Close the top of the cup in which a mower's cutter motor stands. Datum: the cup's rim plane and axis.

The rim is 66 mm across and the bore 57.2 mm. A step 61.8 mm wide and 1.5 mm deep at the mouth holds a 57 × 2 O-ring. Screws of 2.9 mm go into the cup at 35.5 mm radius, at 0° and every 90°. The motor's top is 12 mm below the rim.

The motor's lead leaves 10 mm to the right of the axis, on the line of two screws. Its sealing cable entry fits a 25 mm hole in a 2.5 mm wall. The lead comes with a plug 17 mm over the corners and a second entry 23 mm across, and both have to pass through first.

The cup is splashed with wet clippings and hosed (IPX5), and it shakes with the cutter. 20,000 a year.

The O-ring decides how stiff this lid must be. It is 2 mm thick in a step 1.5 mm deep, so it is squeezed by a quarter all round, and the lid must not lift between its four screws. I mould it in PA6-GF30.

The plate is 2.5 mm thick, as the cable entry requires, and 66 mm across to match the rim. Four ears of 4.5 mm radius carry the screws outside the seal, so their holes need no sealing.

Underneath, a ring 4 mm deep fits the bore with 0.3 mm of play. It centres the lid, keeps the O-ring from slipping inward and stiffens the plate round its large hole. It stays 8 mm clear of the motor.

The 25 mm hole passes the 23 mm entry and the plug. Everything draws in one direction, so a plain two-part mould is enough.

The model, in CadQuery:

```python
"""Motor lid. Its origin lies on the cup's axis, 133 below the rim; x is the mower's left, y its rear."""

import math
import cadquery as cq

WALL = 2.5  # thickness of the plate
SMALL_CLEAR = 3.3
LID_HOLE = 25
CUP_TOP = 133
CUP_BORE = 57.2
CUP_RIM = 66
LID_SCREW_R = 35.5
LID_SCREWS, LID_EAR_R = 4, 4.5
LID_LEAD = (-10, 0)  # where the motor lead leaves


def slope(degrees):
    return math.tan(math.radians(degrees))


lid = (
    cq.Workplane("XY", origin=(0, 0, CUP_TOP))
    .circle(CUP_RIM / 2)
    .extrude(WALL)
    .polarArray(LID_SCREW_R, 0, 360, LID_SCREWS)
    .circle(LID_EAR_R)
    .extrude(WALL)
    .polarArray(LID_SCREW_R, 0, 360, LID_SCREWS)
    .circle(SMALL_CLEAR / 2)
    .cutBlind(WALL)
    .pushPoints([LID_LEAD])
    .circle(LID_HOLE / 2)
    .cutBlind(WALL)
)

# the drafted ring that sits in the cup's bore
outer, inner = (CUP_BORE - 0.3) / 2, (CUP_BORE - 4.3) / 2
ring = (
    cq.Workplane("XZ")
    .polyline([
        (inner, CUP_TOP),
        (outer, CUP_TOP),
        (outer - 4 * slope(2), CUP_TOP - 4),
        (inner + 4 * slope(2), CUP_TOP - 4),
    ])
    .close()
    .revolve(360, (0, 0, 0), (0, 1, 0))
)

result = lid.union(ring)
```
